First segment of a powered prosthetic finger, from knuckle to middle joint. 450 a year; worn under a glove, often damp.

Datum: knuckle axis; x along the straight finger, y toward the palm, z along the axis.
- Knuckle: a 4 mm axle, 14.6 mm long, with a 4.7 mm screw head at each end, carries this part round a fixed post 9.8 mm wide.
- Middle joint: 3 mm pin at x 39. The next segment's tongue is 9.5 mm wide and must stop here when straight.
- Drive: a 2.5 mm pin at (12.5, 9), 3 mm thick between z ±4.2, in a link 5.6 mm wide. After a knock it runs through (16.6, 8.5) to (20.5, 7), where the link's toe must be tripped. The link then folds out toward the palm, and this part passes over the 8 mm round slider that pulls the link along y 12.
- Two 1 mm strip springs at z ±3.7 hold the pin; their 1.8 x 5 mm tangs start at (18, -1).
- A 2.5 mm thick link crosses from (5.6, -5.4) to (43.8, 5).
- A torsion spring of 0.7 mm wire, 7.3 mm across, sits round the middle joint; its 10 mm leg lies in this part at y -3.3, z -2.9.
- A hooked finger pulls the drive pin with 540 N when well bent, and with 650 N when nearly straight.

The 650 N on the drive pin decides the material. Glass-filled nylon keeps its strength when damp better than plain nylon, and moulding gives the inner sockets in one shot, 450 times a year.

The cheeks beside the pin are about 3.6 mm thick. Each takes 325 N on roughly 2.5 x 3.4 mm, or 38 MPa. The pin runs in a curved slot 2.7 mm wide. The slot opens to 3.2 mm at its far end, so the pin's thicker middle can go in there but cannot escape at the near end.

The segment is hollow, with a fork at each end: 10.1 mm for the post and for the next segment's tongue. Inside each flank, two 0.9 mm ribs and a fin form the socket for a spring's tang. The same fins trip the link's toe. Two lugs under the middle joint stop the next segment when the finger is straight.

The long faces have 0.6 degrees of draft; the slot, the recesses for the screw heads and the lugs' sides are short and drawn straight. The holes for the axle and the middle joint's pin are reamed after moulding for a press fit.

The part in CadQuery (millimetres):

```python
"""Finger first segment. It is moulded in glass-filled nylon with full cheeks, since a hooked finger that carries 157 N pulls the connecting pin into its slot with up to 650 N."""

import math
import cadquery as cq

LONG_FIRST, SHORT_FIRST = 39, 35
CONNECTING = (12.5, 9)  # the connecting pin, at the near end of its slot
FOLD_SLOTS = {LONG_FIRST: ((16.6, 8.5), (20.5, 7)), SHORT_FIRST: ((15.6, 8.5), (18.5, 7.4))}  # the slot's middle and its far end
LOAD_PIN_D = 2.5
MIDDLE_PIN_D = 3
AXLE_D = 4
AXLE_LENGTH = 14.6
SHOULDER_D = 3
FILLED_TIGHT = 0.03  # a pressed pin's hole is so much smaller than the pin; glass-filled nylon stretches less than plain nylon
FORK_HALF = 5.05
HORN_GAP = 2
ROOT_HALF, WAIST_HALF, EAR_HALF = 8.3, 6.7, 7.4
ROOT_EAR, MIDDLE_EAR, TONGUE_R = 4.7, 3.7, 4.3
FIRST_BACK = 12.6  # where the first segment's back begins
LUG_UNDER, DRAFT = -6.6, 0.6
CLEVIS_WIDE = 5.6
TANG = (-1.9, -0.1)
TANG_PLAY = 0.1
TANG_RIB_FRONT, TANG_RIB, FIN_FRONT, FIN, FIN_UNDER = 18, 0.9, 15.5, (1.8, 3.05), 2.2  # the ribs round the tang; x and z of the fin beside it, and its top under the slot's far end
POCKET_HALF = 4.3  # the first segment's pocket for the clevis link; it passes over the slider when the finger is pushed shut
SPRING_WIRE = 0.7
SPRING_R = 3.3
PROFILE = cq.Plane((0, 0, 0), (1, 0, 0), (0, 1, 0))  # a digit's rows: across is z, height is y


def outline(corners):
    """A closed sketch through corners: (x, y), or (x, y, radius)."""
    sketch = cq.Sketch().face(cq.Wire.makePolygon([cq.Vector(*corner[:2]) for corner in corners], close=True))
    for x, y, radius in (corner for corner in corners if len(corner) > 2):
        sketch = sketch.vertices(cq.selectors.NearestToPointSelector((x, y, 0))).fillet(radius).reset()
    return sketch


def slab(corners, half, plane="XY"):
    """A plate with the outline through corners, which reaches half to each side of the plane."""
    return cq.Workplane(plane).workplane(offset=-half).placeSketch(outline(corners)).extrude(2 * half)


def cross_hole(at, half, d):
    """A hole along z through a piece that reaches half to each side."""
    return cq.Workplane("XY", origin=(*at, -half - 0.2)).circle(d / 2).extrude(2 * half + 0.4)


def section(x, y0, y1, z0, z1, n, mid):
    """The outline across X at x: y0 to y1 wide at height mid, z0 to z1 high. n: 2 an ellipse, 6 nearly square; (above, below) if they differ."""
    y, half, edges = (y0 + y1) / 2, (y1 - y0) / 2, []
    for high, power in zip((z1 - mid, z0 - mid), n if isinstance(n, tuple) else (n, n)):
        turns = [k * math.pi / 400 for k in range(401)]
        rise = [abs(math.sin(t)) ** (2 / power) if 0 < k < 400 else 0 for k, t in enumerate(turns)]
        fine = [cq.Vector(x, y + half * math.copysign(abs(math.cos(t)) ** (2 / power), math.cos(t)), mid + high * r) for t, r in zip(turns, rise)]
        run = [0]
        for a, b in zip(fine, fine[1:]):
            run.append(run[-1] + (b - a).Length)
        points = [fine[0]]
        for k in range(1, 12):
            s = run[-1] * k / 12
            i = sum(reached <= s for reached in run) - 1
            points.append(fine[i] + (fine[i + 1] - fine[i]) * ((s - run[i]) / (run[i + 1] - run[i])))
        points.append(fine[-1])
        ways = [cq.Vector(0, 0, sign * high).normalized() * (run[-1] / 12) for sign in (1, -1)]
        edges.append(cq.Edge.makeSpline(points, tangents=ways, parameters=list(range(13)), scale=False))
    return cq.Wire.assembleEdges(edges)


def even(rows, count):
    """Rows at even steps, on curves that pass through the given ones and never overshoot them."""
    flat = [(*r[:5], *(r[5] if isinstance(r[5], tuple) else (r[5], r[5])), r[6]) for r in rows]
    steps = [math.hypot(b[0] - a[0], max(abs(v - u) for u, v in zip(a[1:5], b[1:5]))) for a, b in zip(flat, flat[1:])]
    rates = [[(v - u) / h for u, v in zip(a, b)] for a, b, h in zip(flat, flat[1:], steps)]
    slopes = [rates[0], *([2 * p * q / (p + q) if p * q > 0 else 0 for p, q in zip(a, b)] for a, b in zip(rates, rates[1:])), rates[-1]]
    out = []
    for i in range(count):
        s, k = i * sum(steps) / (count - 1), 0
        while k < len(steps) - 1 and s > steps[k]:
            s, k = s - steps[k], k + 1
        t, h = s / steps[k], steps[k]
        r = [(1 + 2 * t) * (1 - t) ** 2 * a + t * (1 - t) ** 2 * h * p + t * t * (3 - 2 * t) * b + t * t * (t - 1) * h * q for a, b, p, q in zip(flat[k], flat[k + 1], slopes[k], slopes[k + 1])]
        out.append((*r[:5], (r[5], r[6]), r[7]))
    return out


def body(rows, count=20):
    """A smooth solid through rows."""
    return cq.Solid.makeLoft([section(*r).moved(PROFILE.location) for r in even(rows, count)])


def head_seats(at):
    """The recesses for the two button heads of an axle."""
    upper, lower = [cq.Workplane("XY", origin=(*at, side * AXLE_LENGTH / 2)).circle(5.2 / 2).extrude(side * 3) for side in (1, -1)]
    return upper.union(lower)


SPRING_BED = -SPRING_R - SPRING_WIRE / 2  # where the spring's legs lie in both segments


def first_body(length):
    full, square = (4.5, 2.8), (8, 2.8)  # the flanks are flat round the slot
    rows = [(-6, -ROOT_HALF, ROOT_HALF, -9.3, 12.9, square, 0.5), (8, -ROOT_HALF, ROOT_HALF, -9.3, 12.9, square, 0.5), (16, -7.9, 7.9, -9, 12.6, (6, 2.8), 0.5),
            (length - 13, -WAIST_HALF, WAIST_HALF, -8.5, 10.4, (2.8, 2.8), 0.5), (length - 6, -EAR_HALF, EAR_HALF, -8.4, 9.5, full, 0.5), (length + 5, -EAR_HALF, EAR_HALF, -8.4, 9.5, full, 0.5)]
    return body(rows)


def first_throat(length):
    """The narrowest place of the first segment's hollow, from its floor to its roof."""
    return (length - 11, SPRING_BED), (length - 13, 6.9)


def slant(run):
    """What a face with draft rises in a run."""
    return run * math.tan(math.radians(DRAFT))


def cored(side, plan):
    """A recess, from its corners as seen from the side (x, y), and those of one half as seen from the palm (x, z)."""
    both_halves = [*plan, *[(x, -z, *radius) for x, z, *radius in plan[::-1]]]
    return slab(side, 10).intersect(slab(both_halves, 20, "XZ"))


def first_hollow(length):
    """The way for the cross link through a first segment, the forks at its ends, and the pockets for the clevis link."""
    (end, high), (floor, roof) = FOLD_SLOTS[length][1], first_throat(length)
    pocket, fork = lambda x: (x, POCKET_HALF + slant(end - x)), lambda x: (x, FORK_HALF + slant(x - length))
    return (
        cored([(8, -9), (floor[0] - 4, -9), floor, (length - 6, SPRING_BED - slant(5)), (length - 6, 8.3), roof, (8, roof[1] + slant(roof[0] - 8))], [pocket(8), pocket(length - 6)])
        .intersect(cq.Workplane(obj=body([(7, -6.1, 6.1, -7.2, 12, (6, 2.8), 0.5), (length - 5, -4.3, 4.3, -6, 9, (6, 2.8), 0.5)], count=2)))  # it leaves walls of 2.2
        .union(cored([(-20, -12), (FIRST_BACK, -12), (FIRST_BACK, 0, 4), (8, 7.5), (8, 15), (-20, 15)], [(x, FORK_HALF - slant(x)) for x in (-20, FIRST_BACK)]))  # fork for the post
        .union(cored([floor, (length - 7, SPRING_BED - slant(4)), (length - 7, LUG_UNDER), (length + 20, LUG_UNDER), (length + 20, 14), (length - 12, 14)],
                     [(*fork(length - 11.8), 3.8), fork(length + 20)]))  # fork for the outer segment
        .union(cored([(7, 0), (end + 2, 0), (end + 2, high + 1.2, 1.6), (end - 4, 10.6), (7, 11)], [pocket(7), pocket(end + 2)]))  # pocket for the connecting pin
        .union(cored([(7, 3), (end + 2.8, 3), (end + 2.8, high + 1.2, 1), (end + 1.3, high + 2.4), (end + 1.3, 15), (7, 15)],
                     [pocket(7), (*pocket(end - 3.5), 8), (end + 1, CLEVIS_WIDE / 2 + 0.3), (end + 2.8, CLEVIS_WIDE / 2 + 0.2)]))  # and for the clevis link, which folds out through it
    )


def detent_seats(length):
    """In each flank of the hollow, two ribs and a fin make the socket for a detent spring's tang. The fins also trip the clevis link's toe. All run on to the throat."""
    (floor, roof), low, high = first_throat(length), TANG[0] - TANG_PLAY, TANG[1] + TANG_PLAY
    rise = lambda x: slant(x - TANG_RIB_FRONT)
    plan = lambda half, outward: [(x, half + outward * rise(x)) for x in (0, length)]
    rail = lambda front, under, top: [(front, under - rise(front)), (length, under - rise(length)), (length, top + rise(length)), (front, top + rise(front))]
    seats = cored(rail(FIN_FRONT, low - TANG_RIB, FOLD_SLOTS[length][1][1] - FIN_UNDER), plan(FIN[1], 1))
    for under in (low - TANG_RIB, high):
        seats = seats.union(cored(rail(TANG_RIB_FRONT, under, under + TANG_RIB), plan(FORK_HALF, 0)))
    seats = seats.cut(cored(rail(0, -10, 10), plan(FIN[0], -1)))
    return seats.intersect(slab([(0, floor[1]), floor, roof, (0, roof[1])], 10))


def fold_slot(length):
    """The connecting pin's curved slot; the pin goes in at the slot's far end."""
    middle, far = FOLD_SLOTS[length]
    r = LOAD_PIN_D / 2 + 0.1
    center = cq.Edge.makeThreePointArc(*[cq.Vector(*point) for point in (CONNECTING, middle, far)]).arcCenter()

    def beside(point, out):
        spot = cq.Vector(*point)
        return (spot + (spot - center).normalized() * out).toTuple()[:2]

    return (
        cq.Workplane("XY", origin=(0, 0, -10))
        .moveTo(*beside(far, -r))
        .threePointArc(beside(middle, -r), beside(CONNECTING, -r))
        .tangentArcPoint(beside(CONNECTING, r), relative=False)
        .threePointArc(beside(middle, r), beside(far, r))
        .tangentArcPoint(beside(far, -r), relative=False)
        .close()
        .extrude(20)
        .moveTo(*far)
        .circle(SHOULDER_D / 2 + 0.1)
        .extrude(20)
    )


length = LONG_FIRST

side = [(-ROOT_EAR, -4.2, 4.5), (7, -5.9), (FIRST_BACK + 0.1, -6.7, 1), (FIRST_BACK + 0.1, -11), (length - 8.3, -11), (length - 7.3, -5.6, 1.5), (length + MIDDLE_EAR, -3, 3.5), (length + MIDDLE_EAR, 3.4, 3.5),
        (length - 7.4, 4.6, 3), (length - 17, 12.7), (8.4, 12.7, 3), (8.4, ROOT_EAR, 1.5), (-ROOT_EAR, ROOT_EAR, 4.5)]
segment = (
    cq.Workplane("XY")
    .placeSketch(outline(side))
    .extrude(10, taper=DRAFT)  # the slope behind the middle joint's fork cuts a pointed facet
    .mirror("XY", union=True)
    .intersect(cq.Workplane(obj=first_body(length)))
    .cut(first_hollow(length))
    .union(detent_seats(length))
)

lug = outline([(length - 8, SPRING_BED - slant(3)), (length - 8, LUG_UNDER), (length - TONGUE_R, LUG_UNDER, 0.8), (length - TONGUE_R, SPRING_BED - slant(11 - TONGUE_R))])
for flank in (1, -1):  # the outer segment's horns stop on these lugs when the finger is straight
    segment = segment.union(cq.Workplane("XY").workplane(offset=flank * HORN_GAP).placeSketch(lug).extrude(flank * (FORK_HALF - HORN_GAP)))

segment = (
    segment.cut(fold_slot(length))
    .cut(cross_hole((0, 0), ROOT_HALF, AXLE_D - FILLED_TIGHT))
    .cut(cross_hole((length, 0), EAR_HALF, MIDDLE_PIN_D - FILLED_TIGHT))
    .cut(head_seats((0, 0)))
)

result = segment
```
